The team wants a small flat place on the robot's left shoulder, at least 50 by 30 mm, to tape light gear to.

Two round spacers, 8 mm in diameter with M4 threads, stand there, 36 mm apart fore and aft. Their tops are level, and your piece rests on them. Take the line through them as datum. Outboard, a side plate leaves 6.9 mm, measured 6 mm behind the rear spacer, and closes in slowly behind that. Inboard, the sonar housing begins 35 mm away. One of its sonars looks outboard from there, across your piece: its opening is 39 mm in diameter, with its middle 11 mm above the spacers' tops and 7 mm ahead of the front spacer, and its beam spreads about 13 degrees to each side. Fore and aft there is room for 15 mm beyond either spacer. Somebody will lean a hand on it: allow 50 N at the inboard edge. One per robot, six a year.

Since the spacers stand close to the side plate, the surface has to reach inboard. The shelf is a flat rectangle of 54 by 34 mm, with 6 mm outboard of the screw line and 28 inboard. That keeps 0.9 mm to the side plate and 7 to the sonar housing.

On the present spacers of 14 mm the shelf would lie in the sonar's view, and gear on its front half would blind that sonar. The opening reaches 30.5 mm above their tops, and the beam rises 9.5 more on its way to the outboard edge. So the spacers' designer is asked for 55 mm instead of 14, which lifts the shelf by 41 and leaves 1 mm over the beam. The plate stays the same, as the side plate beside it goes straight up. The rear spacer stays clear of the beam, but the front one then crosses the whole opening and hides about a quarter of it: 8 x 36 / 1195 = 24%. That costs the sonar some range, and the spacer's own echo, after 0.2 ms, must be ignored. So put up the long spacers first, and compare the sonar's range with and without them. If it no longer sees far enough, the shelf needs another place.

It is 3 mm aluminium 5052, laser-cut, countersunk and deburred, with no folds. A hand's 50 N at the inboard edge bends it at the screw line with 1.4 N m. Only the two spacers hold the plate, so the bending gathers over them. At worst the hand is on the front corner, 26.5 mm from the rim of one spacer, which takes it all on 8 mm of width. The countersink leaves 2.5 mm of thickness at that rim, so the section modulus is 8 x 2.5 x 2.5 / 6 = 8.3 mm3, and the stress 50 x 26.5 / 8.3 = 160 MPa. 5052-H32 yields at about 195, so it holds.

Two 4.5 mm holes take the M4 screws, 12 mm from the front edge and 6 from the rear. In plain holes, button heads would stand 2.2 mm high on the surface and leave only 24 mm of flat width beside them, where 30 is asked. So the holes are countersunk from above, to 9 mm at 90 degrees, for countersunk screws M4 x 8, and the whole top is flat. Corners of 2 mm radius spare the hands.

CAD program (FreeCAD, mm):

```python
"""Shelf."""

import FreeCAD as App
import Part
from FreeCAD import Vector

UP = Vector(0, 0, 1)
PLATE = 3
CLEAR = {3: 3.4, 4: 4.5, 5: 5.5, 6: 6.6}
SINK_D = {3: 6.8, 4: 9}
BRACKET_HALF = 28
BRACKET_BOLT_XS = (-16, 20)
SHELF = (52, 34)


def panel(x0, x1, y0, y1, r, thickness):
    """A plate on Z = 0 with its upright corners rounded."""
    plate = Part.makeBox(x1 - x0, y1 - y0, thickness, Vector(x0, y0, 0))
    corners = [e for e in plate.Edges if e.BoundBox.ZLength > thickness / 2]
    return plate.makeFillet(r, corners)


def sunk_holes(shape, size, depth, way, points):
    """Holes for countersunk screws, in a face that looks along the way."""
    hole_r, sink_r = CLEAR[size] / 2, SINK_D[size] / 2
    for p in points:
        shape = shape.cut(Part.makeCylinder(hole_r, depth, p, -way))
        # at 90 degrees the sink is as deep as its radius shrinks
        shape = shape.cut(Part.makeCone(sink_r, hole_r, sink_r - hole_r, p, -way))
    return shape


def make_shelf():
    """The small plate on the left shoulder, on spacers of 55 that lift it over the sonar's beam. Its screws lie on Y = 0, at X = -16 and 20; -X is forward, +Y inboard, and Z is 0 on the underside."""
    shelf = panel(-BRACKET_HALF, SHELF[0] - BRACKET_HALF + 2, -6, SHELF[1] - 6, 2, PLATE)
    return sunk_holes(shelf, 4, PLATE, UP, [Vector(x, 0, PLATE) for x in BRACKET_BOLT_XS])  # no head stands on the surface


result = make_shelf()
Part.show(result)
```
